- Fresh air for an incubator must warm up beside the chamber before it enters, and must never touch the mineral wool.
- One is needed on the left wall and one on the right: 6,000 a year.
- Datum: the wall's outer face, midway between two pressed ribs. The wall is 1 mm stainless 304.
- Seen from outside, the ribs are hollows end to end, 218 mm long together and 44 mm high. Each has a 30 x 5 mm slot into the chamber, centred 58 mm from the datum.
- A welded seam runs along the wall 27 mm below the datum. A heated plate begins 50 mm above the datum.
- The wool's inner face is 24 mm out from the wall.
- A 15 mm tube brings the air up from below, midway along, with its axis 10.5 mm out from the wall.
- The wall reaches 80 °C, and the air may be damp.

The chamber's wall is already warm, so the box needs only five sides and the wall closes the sixth. The air then runs along the warm sheet to the slots. I fold it from one laser-cut blank of 1 mm stainless 304, as thick as the wall, so that both melt evenly in the weld. The corners are welded too, which keeps wool fibres out of the air.

It measures 228 x 50 mm outside. That leaves 4 mm round the ends of the hollows and 2 mm above and below them, and the lower edge stays 2 mm clear of the wall's seam. The depth of 24 mm puts its face just against the wool.

The tube's hole is 15.1 mm, midway along the lower side. Both slots are then equally far from it, and the same part turned round fits the other wall. About 3 mm of sheet is left between the hole and the welded edge.

CAD program (CadQuery, mm):

```python
"""Air box. Welded over the lowest ribs and at its corners, it warms the fresh air and keeps it from the wool"""

import math

import cadquery as cq

SKIN = 1
JACKET = 24
AIR_BOX = (228, 50)
INLET_D = 15
INLET_OFF = 10.5


def folded(reach, span, t, depth):
    """One side of the tray, on +Y: a bend at an inside radius of one thickness, and its wall."""
    c = math.sqrt(0.5)
    x = depth - 2 * t  # where the bend ends and the wall begins
    bend = (
        cq.Workplane("XY")
        .moveTo(depth, reach)
        .threePointArc((x + 2 * t * c, reach + 2 * t * c), (x, reach + 2 * t))
        .lineTo(x, reach + t)
        .threePointArc((x + t * c, reach + t * c), (depth - t, reach))
        .close()
        .extrude(span, both=True)
    )
    # the wall runs on to close the corners
    wall = cq.Workplane("XY", origin=(x / 2, reach + 1.5 * t, 0)).box(x, t, 2 * (span + 0.8 * t))
    return bend.union(wall)


def pan(w, h, t, depth):
    """A folded tray, w x h outside, open towards x = 0, its outer face at x = depth."""
    reach = (w / 2 - 2 * t, h / 2 - 2 * t)
    tray = cq.Workplane("XY", origin=(depth - t / 2, 0, 0)).box(t, 2 * reach[0], 2 * reach[1])
    for k in range(4):
        side = folded(reach[k % 2], reach[(k + 1) % 2], t, depth)
        tray = tray.union(side.rotate((0, 0, 0), (1, 0, 0), 90 * k))
    return tray


inlet = (
    cq.Workplane("XY", origin=(INLET_OFF, 0, -AIR_BOX[1] / 2))
    .circle((INLET_D + 0.1) / 2)
    .extrude(8, both=True)
)

result = pan(*AIR_BOX, SKIN, JACKET).cut(inlet)
```
